- This lid closes a home battery module, and the next tier stands on it. Positions in mm from the case's centre; heights from the top of the wall's flange.
- The wall measures 556 × 361 outside, corners R24. At the corners it has no flange and ends at −3.
- Steel rings, 1 thick, lie on the flange at every screw and stud and carry the lid.
- Six M4 screws: x = −195, 0 and 195, y = ±172. Four M6 studs: (−264, ±125) and (264, ±140).
- Four connector towers, 17.2 in diameter, rise through it at x = 238, y = −17.5, 7.5, 32.5 and 57.5. They float 0.7 any way.
- Handles and covers on the wall begin at −13. A vent membrane, 0.3 thick, is glued to the rear wall and begins at −8.8.
- Worst load, on the lowest lid: two modules and an inverter, (2 × 46 + 16) kg × 9.81 = 1,060 N.
- Dry rooms, handled in service.
- 4,500 a year. Two other parts of the same outline are needed, 1,500 each.

With the two other parts, one outline is needed 7,500 times a year, which pays for a drawing die. Drawing also closes the rim round the corners without a weld. The sheet is 1.2 mm DC01, pierced after drawing and powder-coated.

- **Outline:** 560 × 365 mm, R26. It leaves 0.8 mm to the wall on each side.
- **Rim:** 9 mm high. It ends 6.8 mm below the flange, so it laps the wall's open corners by 3.8 mm and stays clear of the handles and, by 2 mm, of the vent membrane.
- **Load:** the rings take it down to the flange. Shared evenly by ten, that is 106 N each.
- **Tower holes:** 20 mm, which is 1.4 mm clear all round. The float uses half of that. Webs of 5 mm remain between the holes.
- **Other holes:** 4.5 mm for the screws and 6.6 mm for the studs.
- **Lower edge:** broken by 0.2 mm for the hands that lift the lid off.

CAD program (FreeCAD, mm):

```python
"""Battery lid."""

import FreeCAD as App
import Part
from FreeCAD import Vector

WIDTH, DEPTH, CORNER = 560, 365, 26
BAND_H = 9
SKIN = 1.2
EDGE_BREAK = 0.2  # brushed onto the cases' cut edges where a hand meets them
CLEAR = {3: 3.4, 4: 4.5, 5: 5.5, 6: 6.6, 8: 9}
LID_SCREW_XS = (-195, 0, 195)
LID_SCREWS = [(x, y) for x in LID_SCREW_XS for y in (-172, 172)]
BOSS_X = 264
BOSSES = [(-BOSS_X, -125), (BOSS_X, 140), (-BOSS_X, 125), (BOSS_X, -140)]
BUS_X = 238
BUS_Y = 20
BUS_PITCH = 25
MINUS_Y, DATA_Y, EARTH_Y, PLUS_Y = [BUS_Y + k * BUS_PITCH for k in (-1.5, -0.5, 0.5, 1.5)]
SOCKET_FLOAT = 0.7
TOWER_D = 17.2


def edges_at(shape, z):
    return [e for e in shape.Edges if abs(e.CenterOfMass.z - z) < 1e-3]


def block(inset, top, height, radius):
    """A block with rounded corners that hangs down from its filleted top face."""
    width, depth = WIDTH - 2 * inset, DEPTH - 2 * inset
    body = Part.makeBox(width, depth, height, Vector(-width / 2, -depth / 2, top - height))
    uprights = [e for e in body.Edges if e.BoundBox.ZLength > height / 2]
    body = body.makeFillet(CORNER - inset, uprights)
    return body.makeFillet(radius, edges_at(body, top))


def pierce(part, d, places, depth=3):
    """Cuts round holes through the sheet that lies at z = 0."""
    return part.cut([Part.makeCylinder(d / 2, 2 * depth, Vector(x, y, -depth)) for x, y in places])


def pan(height):
    """Drawn in one die with the two other parts of this outline; the top face lies at z = 0, which is 2.2 above the wall's flange."""
    room = block(SKIN, -SKIN, height, SKIN)
    part = block(0, 0, height, 2 * SKIN).cut(room)
    return part.makeChamfer(EDGE_BREAK, edges_at(part, -height))


lid = pan(BAND_H)
lid = pierce(lid, CLEAR[4], LID_SCREWS)
lid = pierce(lid, CLEAR[6], BOSSES)
lid = pierce(lid, TOWER_D + 4 * SOCKET_FLOAT, [(BUS_X, y) for y in (MINUS_Y, DATA_Y, EARTH_Y, PLUS_Y)])

result = lid
Part.show(result)
```
